The fixed core of a quadcopter's outer-rotor motor holds the wound stator outside and the shaft's bearings inside. Heights are from its mounting face. The stator has a 90 mm bore, is 25 mm high and starts at 21 mm; its coil ends begin at 51.5 mm radius. Two bearings, 20 × 42 × 12 mm, lie at 4 to 16 and 32 to 44 mm, and a cover of the same diameter is pressed in below them. The shaft's flange turns 48 mm above the face. Underneath, a mount has four M6 screws on 35 mm radius at 45°, with 13 mm of thread to spare, and four air passages 13 mm wide on 33.5 mm radius between them. Thrust pulls the upper bearing upwards with 560 N, and the propeller rocks the shaft by ±26 N·m. Winding heat can take the hub past 100 °C. 400 a year.

Both bearings must share one axis, so their seats are bored in one chucking from below, with the bore relieved to 42.4 mm between them. Rocking loads each bearing with 26 / 0.028 = 0.93 kN.

A 2 mm lip above the upper seat takes the thrust; 560 N over its root, π × 42 × 2 mm, is only 2 MPa. The hub ends at 46 mm, 2 mm short of the shaft's flange.

I choose 6061 to draw heat from the stator. It grows faster than steel, though: the seats are 0.028 mm under the rings, and that grip is gone after 0.028 / (42 × 11×10⁻⁶) = 61 K. The rings are therefore also bonded in with retaining compound.

The stator rests on a 96 mm flange, inside its coil ends. Four windows continue the mount's air passages to the top, leaving 6 mm of wall round the bearings, 5 mm inside the stator and 3 mm below it. The solid between them takes M6 threads 15 mm deep.

CAD program (build123d, mm):

```python
"""Stator hub. The mounting face is at z = 34, so heights here are 34 mm more than those measured from it."""

import math
from functools import cache
from build123d import *

CORNERS = {"front left": (1, 1), "rear left": (-1, 1), "rear right": (-1, -1), "front right": (1, -1)}
MOUNT_TOP = 34
MOTOR_SCREW_R = 35
MOTOR_THREAD = 15
BEARING_D = 42
BEARING_W = 12
BEARING_Z = (38, 66)
BEARING_SEAT = BEARING_D - 0.028
SEAT_RELIEF = BEARING_D + 0.4
STATOR_BORE = 90
STATOR_Z = 55
STATOR_H = 25
HUB_WINDOW_R, HUB_WINDOW_W, HUB_WINDOW_ARC = 33.5, 13, 36
HUB_TOP, HUB_LIP, HUB_SEAT_R = STATOR_Z + STATOR_H, BEARING_Z[1] + BEARING_W, (STATOR_BORE - 0.06) / 2
STATOR_HUB = [(BEARING_D / 2 + 0.8, MOUNT_TOP), (43, MOUNT_TOP), (43, STATOR_Z - 4), (48, STATOR_Z - 4), (48, STATOR_Z), (HUB_SEAT_R, STATOR_Z),
              (HUB_SEAT_R, HUB_TOP - 1), (HUB_SEAT_R - 1, HUB_TOP), (18, HUB_TOP), (18, HUB_LIP), (BEARING_SEAT / 2, HUB_LIP),
              (BEARING_SEAT / 2, BEARING_Z[1] - 1), (SEAT_RELIEF / 2, BEARING_Z[1] - 2), (SEAT_RELIEF / 2, BEARING_Z[0] + BEARING_W + 2),
              (BEARING_SEAT / 2, BEARING_Z[0] + BEARING_W + 1), (BEARING_SEAT / 2, MOUNT_TOP + 0.8)]
PITCH = {3: 0.5, 4: 0.7, 5: 0.8, 6: 1, 8: 1.25, 10: 1.5}
DOWN = (Align.CENTER, Align.CENTER, Align.MAX)
CUT = Mode.SUBTRACT


def sin(angle):
    return math.sin(math.radians(angle))


def cos(angle):
    return math.cos(math.radians(angle))


def outline(*corners):
    """A closed sketch through corners (x, y) or (x, y, radius)."""
    with BuildSketch() as sketch:
        with BuildLine():
            Polyline([c[:2] for c in corners], close=True)
        make_face()
        for x, y, radius in (c for c in corners if len(c) > 2):
            fillet(sketch.vertices().sort_by_distance((x, y, 0))[0], radius)
    return sketch.sketch


def turned(section):
    """Revolves a section about z into the piece being built."""
    revolve(Plane.XZ * outline(*section), Axis.Z)


def hole(d, depth):
    Cylinder(d / 2, depth, align=DOWN, mode=CUT)


def tapped(d, depth):
    """A blind thread, and the tap drill's run-out beneath it."""
    hole(d, depth)
    hole(d - PITCH[d], depth + 3 * PITCH[d])


def from_below(points, z):
    return [Location((x, y, z), (180, 0, 0)) for x, y in points]


MOTOR_SCREWS = [(i * MOTOR_SCREW_R * cos(45), j * MOTOR_SCREW_R * sin(45)) for i, j in CORNERS.values()]


def hub_windows():
    with BuildSketch() as windows:
        with PolarLocations(0, 4):
            SlotArc(Edge.make_circle(HUB_WINDOW_R, start_angle=-HUB_WINDOW_ARC / 2, end_angle=HUB_WINDOW_ARC / 2), HUB_WINDOW_W)
    return windows.sketch


@cache
def make_stator_hub():
    with BuildPart() as hub:
        turned(STATOR_HUB)
        extrude(hub_windows(), HUB_TOP, dir=(0, 0, 1), mode=CUT)
        with Locations(from_below(MOTOR_SCREWS, MOUNT_TOP)):
            tapped(6, MOTOR_THREAD)
    return hub.part


result = make_stator_hub()
```
